Design the seal between the lid and the rim of a solvent-vapour chamber's cabinet; 200 a year. A fan keeps the inside slightly below room pressure.

The rim is flat and 450 mm wide, with 22 mm corner radii in front. Its sides run 315 mm back from the front face, to the foot of a slope. The lid's lower edge is 1 mm thick and flush with the cabinet's outside; over the middle 338 mm of the front it is 4 mm thick and set back 0.5 mm. Shut, it should stand 1 mm above the rim. Along one side a switch flange begins 13 mm in from the outer face.

The lid hinges 389 mm behind the front. Its weight leaves 3 N m to close it, of which hinge friction may take 2.4 N m. The seal is also the lid's stop.

Very little force is left for sealing: 0.6 N m in the worst case, or about 0.9 kPa over the edge that lands on the strip. That calls for the softest foam we can get, and I keep it thin. At 1.5 mm it is squeezed by a third when the lid stands 1 mm off the rim. If friction holds the lid up, a press of the hand seats it, and the same friction keeps it there. This needs a trial.

The strip is one U-shaped piece, laser cut from self-adhesive sheet, so there is no joint at the corners. It is 7.7 mm wide, starts 0.3 mm inside the cabinet's outer face so that none sticks out, and stays clear of the switch. Along the set-back middle of the front, 0.2 mm of it shows. The ends stop 4 mm before the slope. Small leaks draw air inward, so the seal needn't be perfect.

The part in build123d (millimetres):

```python
"""Lid gasket. x = 0 is the middle of the rim and y = 0 the foot of the slope, with the front face at y = -315; the rim lies at z = 261."""

from build123d import *

SEAM = 0.15  # twice this is added to the outer corner radius
LID_GASKET_T = 1.5
WIDTH, LENGTH, CORNER_R = 450, 630, 22
X_SIDE = WIDTH / 2
Y_FRONT = -LENGTH / 2
Z_RIM = 261
Y_RAMP = 0
Z = Vector(0, 0, 1)


def rim_plan(inset, width, y_left, y_right):
    """A strip that follows the cabinet's front and sides."""
    a, b = X_SIDE - inset, X_SIDE - width
    with BuildSketch() as strip:
        Polygon((-a, y_left), (-a, Y_FRONT + inset), (a, Y_FRONT + inset), (a, y_right), (b, y_right), (b, Y_FRONT + width), (-b, Y_FRONT + width), (-b, y_left), align=None)
        fillet(strip.vertices().group_by(Axis.Y)[1], max(CORNER_R - width, 4))
        fillet(strip.vertices().group_by(Axis.Y)[0], CORNER_R - inset + 2 * SEAM)
    return strip.sketch


with BuildPart() as gasket:
    extrude(Pos(0, 0, Z_RIM) * rim_plan(0.3, 8, Y_RAMP - 4, Y_RAMP - 4), amount=LID_GASKET_T, dir=Z)

result = gasket.part
```
